- Upper end of a small vertical slide that carries a cutting torch.
- Datum: midway between the guide rods, x forward, z = 0 at the plate's underside.
- It rests on an upright spine, x = -33 to -23, 40 wide, with M4 threads at (-28, ±11).
- Two ground 8 mm rods at (0, ±20) end at z = 5.5. They are pushed in from above, after the plate is fixed.
- A cable end fitting with 6 mm of M6 thread screws in from above at (-11, 0).
- Tools are lifted out vertically past the plate. Their tongue is 23.5 wide and reaches back to x = 3.1; their body starts at x = 8.
- The carriage can push up at x = 0 with 100 N.
- Sparks and dust. 1,000 a year.

Rods, cable and spine all meet in this plate, so their positions are milled together from 6061 bar, which is then anodised.

It is 6 mm thick. That gives the fitting's whole thread a grip and covers the rods' ends. The carriage's push lifts the plate against its two screws. There it makes 100 × 28 = 2,800 Nmm on a section that is 25 mm wide without the countersinks: 18 MPa at most, which is little for 6061.

The plan widens from 40 mm at the spine to 54 mm at the rods, leaving 3 mm of metal outside each. The rods' 8 mm holes go right through, so that the rods can be fitted last. The front ends at x = 7, 1 mm behind the tools' bodies.

A notch in the front, 27 mm wide and back to x = 2, lets the tongue pass with 1.1 mm behind it, about 1.8 mm each side and 0.7 mm at the rounded corners. It still leaves 3.8 mm beside each rod hole. The two M4 screws are countersunk, which keeps the top flat round the fitting.

The part in CadQuery (millimetres):

```python
"""Head top plate. The notch in its front lets a tool carrier in and out at any height of the carriage"""

import cadquery as cq

ROD_D, ROD_Y, HEAD_W, HEAD_FRONT = 8, 20, 54, 8
SPINE_X, SPINE_W, SPINE_SCREW_Y, CABLE_X = (-33, -23), 40, 11, -11
TOP_PLATE_T = 6
TOOL_NOTCH = (2, 27)
CLEAR = {2: 2.4, 3: 3.4, 4: 4.5, 5: 5.5, 6: 6.6, 8: 9}

# The plate's plan
plate = (
    cq.Workplane("XY")
    .polyline([
        (SPINE_X[0], SPINE_W / 2),
        (-12, HEAD_W / 2),
        (HEAD_FRONT - 1, HEAD_W / 2),
        (HEAD_FRONT - 1, -HEAD_W / 2),
        (-12, -HEAD_W / 2),
        (SPINE_X[0], -SPINE_W / 2),
    ])
    .close()
    .extrude(TOP_PLATE_T)
    .edges("|Z and (not <X)")
    .fillet(4)
)

floor, wide = TOOL_NOTCH
notch = (
    cq.Workplane("XY", origin=(floor, 0, 0))
    .box(HEAD_FRONT - floor, wide, TOP_PLATE_T, centered=(False, True, False))
    .edges("|Z and <X")
    .fillet(3.2)
)

result = (
    plate.cut(notch)
    .faces(">Z")
    .workplane(origin=(0, 0, 0))
    # the holes for its two screws into the spine
    .pushPoints([(sum(SPINE_X) / 2, side * SPINE_SCREW_Y) for side in (-1, 1)])
    .cskHole(CLEAR[4], 8.96, 90)
    .faces(">Z")
    .workplane(origin=(0, 0, 0))
    .pushPoints([(0, side * ROD_Y) for side in (-1, 1)])
    .hole(ROD_D)
    # A thread at its major diameter
    .faces(">Z")
    .workplane(origin=(0, 0, 0))
    .pushPoints([(CABLE_X, 0)])
    .hole(6)
)
```
